Please design the base of an optical encoder at the back of a servo motor. It holds the light source and carries the detector board true to the shaft.

Heights count from the housing face it sits on. That face has an 18 mm bore, and M2.5 threads at radius 17.5, at 0, 120 and 240 degrees. The board's underside is at 12.4; the board is 1.6 thick, with 2.7 holes over those threads and two 1.55 holes at radius 18.2, at 60 and 300 degrees. The LED is 4.7 in diameter and 4.5 long, at radius 11.8, 90 degrees, with its base at 2.0; its wires leave under the base, lead outward and rise through a 3.2 wide notch in the board's edge, which reaches in to radius 16.8. A glass disc of 28 diameter turns from 7.3 to 8.3, on a hub of 12, which widens to 17 above 5.8.

The cover leaves a radius of 21. Stray light disturbs the detector. A brake coil at up to 130 °C is close by. 30,000 a year.

One moulding ties light and detector to the housing's bore. PPS with 40 % glass keeps its size in the heat from the brake and takes up hardly any water.

A 17.95 mm pilot enters the bore with 0.025 mm of play a side. Two 1.5 mm pins locate the board equally closely, so the screws only clamp. Three hollow posts, 12.4 mm high, carry the board and pass its screws into the housing; they clear the glass disc by about 0.8 mm.

The LED drops into a 4.9 mm pocket on the 2 mm floor. The pocket's rim ends at 5.0, below the widened hub, and a 3.2 mm slit lets the wires out.

A wall about 1.4 mm thick runs round the rim at 41 mm diameter and keeps stray light out. It stops 0.5 mm short of the board, so only the posts set the board's height. Wall and posts have draft and the mould parts at the seat, so no slides are needed.

The part in FreeCAD (millimetres):

```python
"""Encoder carrier. Origin: the middle of the face that seats on the housing.

CARRIER_AT, LED_AT and BOARD_AT are distances behind the motor's mounting face; take off 99 for the height above the seat.
"""

import math
import FreeCAD as App
import Part
from FreeCAD import Vector

MOULDED_PLAY = 0.1  # a side, where a small moulding is located
REAR_HOLE_D = 18
CARRIER_AT = 99
POST_R = 17.5
POST_ANGLES = (0, 120, 240)
M25_CLEAR = 2.9
TRACK_R, TRACK_ANGLE = 11.8, 90
LED_AT = 101
LED_D = 4.7
CARRIER_D, CARRIER_BORE, CARRIER_WALL, CARRIER_FLOOR, CARRIER_PILOT_H = 41, 14.5, 1.5, 2, 1.2
POST_D, LED_SEAT_H, LED_SLOT_W = 5.6, 5, 3.2
CARRIER_PLAY = 0.025  # a side, at the carrier's pilot and at its pins
BOARD_PIN_R, BOARD_PIN_ANGLES, BOARD_PIN_D, BOARD_PIN_BOSS_D = 18.2, (60, 300), 1.5, 3  # they locate the board, and so the detector
BOARD_AT = 111.4
BOARD_T = 1.6
BOARD_NOTCH_R = 16.8
UP = Vector(0, 0, 1)


def slope(degrees):
    return math.tan(math.radians(degrees))


def polar(radius, angle, z=0):
    return Vector(radius * math.cos(math.radians(angle)), radius * math.sin(math.radians(angle)), z)


def ring_of(radius, angles):
    return [polar(radius, angle) for angle in angles]


def half_section(*points):
    """A profile of (radius, z) points, to be revolved about z."""
    corners = [Vector(r, 0, z) for r, z in points]
    return Part.Face(Part.makePolygon(corners + corners[:1]))


def slot(start, end, radius, z):
    """The outline of a slot along x, between the centres of its ends."""
    a, b = Vector(start, -radius, z), Vector(end, -radius, z)
    c, d = Vector(end, radius, z), Vector(start, radius, z)
    return Part.Wire([
        Part.LineSegment(a, b).toShape(),
        Part.Arc(b, Vector(end + radius, 0, z), c).toShape(),
        Part.LineSegment(c, d).toShape(),
        Part.Arc(d, Vector(start - radius, 0, z), a).toShape(),
    ])


height, rim, led = BOARD_AT - CARRIER_AT, CARRIER_D / 2, polar(TRACK_R, TRACK_ANGLE)
lean, wall_top = slope(0.75), BOARD_AT - CARRIER_AT - 0.5
pilot = REAR_HOLE_D / 2 - CARRIER_PLAY

# floor, pilot and the wall that keeps stray light out
carrier = half_section((CARRIER_BORE / 2, -CARRIER_PILOT_H), (pilot - 0.3, -CARRIER_PILOT_H), (pilot, 0.3 - CARRIER_PILOT_H), (pilot, 0), (rim, 0),
                       (rim - wall_top * lean, wall_top), (rim - CARRIER_WALL + wall_top * lean / 2, wall_top),
                       (rim - CARRIER_WALL - wall_top * lean / 2, CARRIER_FLOOR),
                       (CARRIER_BORE / 2 + 0.1, CARRIER_FLOOR)).revolve(Vector(0, 0, 0), UP, 360)
wall_foot = [e for e in carrier.Edges
             if isinstance(e.Curve, Part.Circle)
             and abs(e.CenterOfMass.z - CARRIER_FLOOR) < 0.01 and e.Curve.Radius > pilot]
carrier = carrier.makeFillet(0.5, wall_foot)

posts = [Part.makeCone(POST_D / 2 + 0.05, POST_D / 2 - height * lean, height, p, UP)
         for p in ring_of(POST_R, POST_ANGLES)]
holes = [Part.makeCone(M25_CLEAR / 2 - 0.1, M25_CLEAR / 2 + 0.05, height, p, UP)
         for p in ring_of(POST_R, POST_ANGLES)]
carrier = carrier.multiFuse(posts).removeSplitter()
for hole in holes:
    carrier = carrier.cut(hole)

# the pins that locate the board
pins = []
for p in ring_of(BOARD_PIN_R, BOARD_PIN_ANGLES):
    pins.append(Part.makeCone(BOARD_PIN_BOSS_D / 2, BOARD_PIN_BOSS_D / 2 - wall_top * lean, wall_top, p, UP))
    pins.append(Part.makeCylinder(BOARD_PIN_D / 2, height + BOARD_T, p, UP))
carrier = carrier.multiFuse(pins).removeSplitter()
pin_tips = [e for e in carrier.Edges if e.CenterOfMass.z > height + BOARD_T - 0.01]
carrier = carrier.makeChamfer(0.3, pin_tips)

# the LED's seat, slit for its wires
seat = Part.makeCone(LED_D / 2 + 1.4, LED_D / 2 + 1.3, LED_SEAT_H, led, UP)
carrier = carrier.fuse(seat).removeSplitter()
carrier = carrier.cut(Part.makeCylinder(LED_D / 2 + MOULDED_PLAY, LED_SEAT_H,
                                        polar(TRACK_R, TRACK_ANGLE, LED_AT - CARRIER_AT), UP))
slit = Part.makeLoft([slot(TRACK_R, BOARD_NOTCH_R, LED_SLOT_W / 2, 0),
                      slot(TRACK_R, BOARD_NOTCH_R, LED_SLOT_W / 2 + LED_SEAT_H * slope(1), LED_SEAT_H)], True, True)
slit.rotate(Vector(0, 0, 0), UP, TRACK_ANGLE)
carrier = carrier.cut(slit).removeSplitter()

result = carrier
Part.show(result)
```
